Join a stepper motor to the long square shaft that lifts a sampler's probe, and drive a position wheel from the same joint. Measured from the square shaft's end toward the motor: the shaft is 2.5 mm square and comes from the negative side; the motor's shaft, 5 mm with a flat 0.5 mm deep, starts at +0.8; the motor's mount begins at +12.8; and the wheel, 80 teeth of module 0.5 in acetal, has its axis 26 mm away and its teeth from −3.0 to +1.5. The joint carries at most 71 N mm at 180 rpm, must come apart with a hex key, has 8 mm of free radius beside the wheel's teeth, and is needed 200 times a year.

The centre distance fixes the pinion: 2 × 26 / 0.5 − 80 = 24 teeth. I turn coupling and pinion as one piece of brass, which cuts cleanly and runs well against acetal without oil. The pinion is 13 mm across its tips and 5.1 mm wide, so it covers the wheel's teeth with 0.3 mm to spare at each side.

The body is 10 mm across and 20 mm long, ending 1.3 mm short of the mount. One end is reamed 5 mm for the motor. The other has a broached square of 2.57 mm, and the broach runs out into the wider bore. A cone at its mouth leads the shaft in.

An M3 set screw on each side of the pinion holds one shaft, the motor's on its flat. Both bores and the rim are turned in one chucking, so that shaft and teeth run true.

CAD program (CadQuery, mm):

```python
"""Z coupling."""

import math
import cadquery as cq

LEAD_IN, EDGE = 0.3, 0.5  # chamfers at the mouths of fits and on turned ends
DRILL_POINT = 0.3  # height of a 118 degree point, in diameters

M42_SHAFT = 5
SQUARE_HOLE = 2.57
SQUARE_PILOT = 2.6
MODULE = 0.5
PRESSURE_ANGLE = 20
BACKLASH = 0.04
PINION_TEETH = 24
COUPLING_D, COUPLING_FRONT, COUPLING_BACK, PINION_FRONT, PINION_BACK = 10, -8.5, 11.5, -3.3, 1.8
GRUB_D = 3
COUPLING_GRUBS = [(-5.5, COUPLING_D / 2),  # set screw, square shaft: z, depth
                  (6, COUPLING_D / 2 - 1)]  # set screw, motor shaft
Z_RELIEF_D = 3.7


def turned(profile):
    """Revolves (diameter, z) corners about z."""
    return cq.Workplane("XZ").polyline([(d / 2, z) for d, z in profile]).close().revolve(360, (0, 0), (0, 1))


def tip_d(teeth):
    return MODULE * (teeth + 2)


def gear_gaps(teeth, low, high, phase=0):
    """Involute gaps with round roots, 2.25 modules deep; the first lies so many pitches from +x."""
    r, pressure = MODULE * teeth / 2, math.radians(PRESSURE_ANGLE)
    base, root, foot, mouth = r * math.cos(pressure), r - 1.25 * MODULE, r - MODULE, r + 1.2 * MODULE

    def flank(radius, side):
        roll = math.acos(min(1, base / radius))
        half = (math.pi * MODULE / 2 + BACKLASH) / (2 * r) + math.tan(roll) - roll - math.tan(pressure) + pressure
        return radius * math.cos(half), side * radius * math.sin(half)

    gap = (
        cq.Workplane("XY", origin=(0, 0, low))
        .moveTo(*flank(foot, -1))
        .threePointArc(flank(r, -1), flank(mouth, -1))
        .lineTo(*flank(mouth, 1))
        .threePointArc(flank(r, 1), flank(foot, 1))
        .threePointArc((root, 0), flank(foot, -1))
        .close()
        .extrude(high - low)
        .val()
    )
    return cq.Workplane("XY").polarArray(0, 360 * phase / teeth, 360, teeth).eachpoint(lambda loc: gap.moved(loc))


PINION_D = tip_d(PINION_TEETH)
COUPLING_OUTSIDE = [(COUPLING_D - 2 * EDGE, COUPLING_FRONT), (COUPLING_D, COUPLING_FRONT + EDGE), (COUPLING_D, PINION_FRONT), (PINION_D, PINION_FRONT),
                    (PINION_D, PINION_BACK), (COUPLING_D, PINION_BACK), (COUPLING_D, COUPLING_BACK - EDGE), (COUPLING_D - 2 * EDGE, COUPLING_BACK)]

# motor shaft: reamed to z = 0, the core drill goes 0.6 deeper
CORE_D, CORE_END = M42_SHAFT - 0.2, -0.6
COUPLING_BORE = [(0, COUPLING_BACK), (M42_SHAFT + 2 * LEAD_IN, COUPLING_BACK), (M42_SHAFT, COUPLING_BACK - LEAD_IN), (M42_SHAFT, 0),
                 (CORE_D, 0), (CORE_D, CORE_END), (0, CORE_END - DRILL_POINT * CORE_D)]

# mouth of the square: a lead-in of 90 degrees
MOUTH_D = Z_RELIEF_D + 2 * LEAD_IN
COUPLING_MOUTH = [(0, COUPLING_FRONT), (MOUTH_D, COUPLING_FRONT), (0, COUPLING_FRONT + MOUTH_D / 2)]

front = cq.Workplane("XY", origin=(0, 0, COUPLING_FRONT))
pilot = front.circle(SQUARE_PILOT / 2).extrude(-COUPLING_FRONT)
square_hole = front.rect(SQUARE_HOLE, SQUARE_HOLE).extrude(-COUPLING_FRONT)

part = (
    turned([(0, COUPLING_FRONT), *COUPLING_OUTSIDE, (0, COUPLING_BACK)])
    .cut(turned(COUPLING_BORE))
    .cut(pilot)
    .cut(turned(COUPLING_MOUTH))
)
for z, depth in COUPLING_GRUBS:
    part = part.cut(cq.Workplane("YZ", origin=(COUPLING_D / 2, 0, z)).circle(GRUB_D / 2).extrude(-depth))
part = part.cut(square_hole).cut(gear_gaps(PINION_TEETH, PINION_FRONT, PINION_BACK, phase=0.5))

result = part
```
